The fingertip of a powered prosthetic finger swings 98° on this part, at every grip.

- The finger's head is 11.8 mm wide. Entering from the left, its bore is 2.52 mm in the left wall and 2.48 in the right. Between the walls the head is open, 9.5 mm wide at the pin.
- The tip's two nylon cheeks lie outside the head, 12.1 mm apart at the pin, with 2.62 mm bores. From the middle plane their outer faces are at 7.4 mm. Each has a round recess 3.7 wide, with its floor at 6.95.
- Nothing may stand out beyond the cheeks, and the cheeks may not spread off the joint.
- The cord that bends the tip loads the joint with about 100 N.
- No adhesive may be used in the bores, where it would creep to the cheeks.
- A clinic must be able to take the tip off.
- Sweat and daily wear; 1,200 a year.

One pin right through the joint carries both cheeks. It is turned from 303 stainless and blackened.

The 2.5 mm shank slips through the left wall and is pressed 0.02 mm tight into the right one. So it goes in dry, stays still in the head, and the cheeks turn on it.

A head 3.4 wide and 0.4 thick sits in the left recess. The pin is 14.4 long overall and ends 7.0 mm from the middle. There an M1.6 screw with a head of the same size closes the other side. Low-strength threadlocker, on the screw's tip only so that none reaches the cheek, keeps the swinging cheek from working it loose. Both heads end flush with the cheeks and leave them 0.05 mm of play. For service the screw comes out and the pin is driven back.

The thread is cut 3.7 mm deep, so it weakens the section between head and cheek: 50 N on 2.9 mm² is 17 MPa of shear, and bending adds about 45 MPa, which is little. The cheeks see about 50 / (2.5 × 0.9) = 22 MPa.

The part in build123d (millimetres):

```python
"""Pivot pin. Origin on the head's outer face, 7.4 left of the joint's middle plane; z points left, so the shank runs toward -z."""

from build123d import *

ADD = Mode.ADD
CUT = Mode.SUBTRACT
PIVOT_D = 2.5
PIVOT_HEAD = 3.4
PIVOT_HEAD_T = 0.4
PIVOT_SCREW = 3
TIP_W = 14.8


def rod(d, start, end, mode=ADD, end_d=None):
    """A cylinder, or a cone that ends at end_d."""
    way = Vector(end) - Vector(start)
    with Locations(Plane(Vector(start) + way / 2, z_dir=way).location):
        Cylinder(d / 2, way.length, mode=mode) if end_d is None else Cone(d / 2, end_d / 2, way.length, mode=mode)


def outline(plane, points):
    """A polygon; a point's third number rounds that corner."""
    with BuildSketch(plane) as sketch:
        with BuildLine():
            Polyline(*[p[:2] for p in points], close=True)
        make_face()
        for x, y, r in (p for p in points if len(p) == 3):
            fillet(sketch.vertices().sort_by_distance((x, y, 0))[0], r)
    return sketch.sketch


def turned(points):
    """A solid of revolution about z from (radius, z) points."""
    revolve(outline(Plane.XZ, points), Axis.Z)


r, head, length = PIVOT_D / 2, PIVOT_HEAD / 2, TIP_W - PIVOT_HEAD_T
with BuildPart() as pin:
    turned([(0, 0), (head - 0.15, 0), (head, -0.15), (head, -PIVOT_HEAD_T), (r, -PIVOT_HEAD_T), (r, 0.1 - length), (r - 0.1, -length), (0, -length)])
    rod(1.6, (0, 0, -length), (0, 0, PIVOT_SCREW + 0.7 - length), CUT)  # M1.6
    rod(1.25, (0, 0, -length), (0, 0, PIVOT_SCREW + 1.6 - length), CUT)

result = pin.part
```
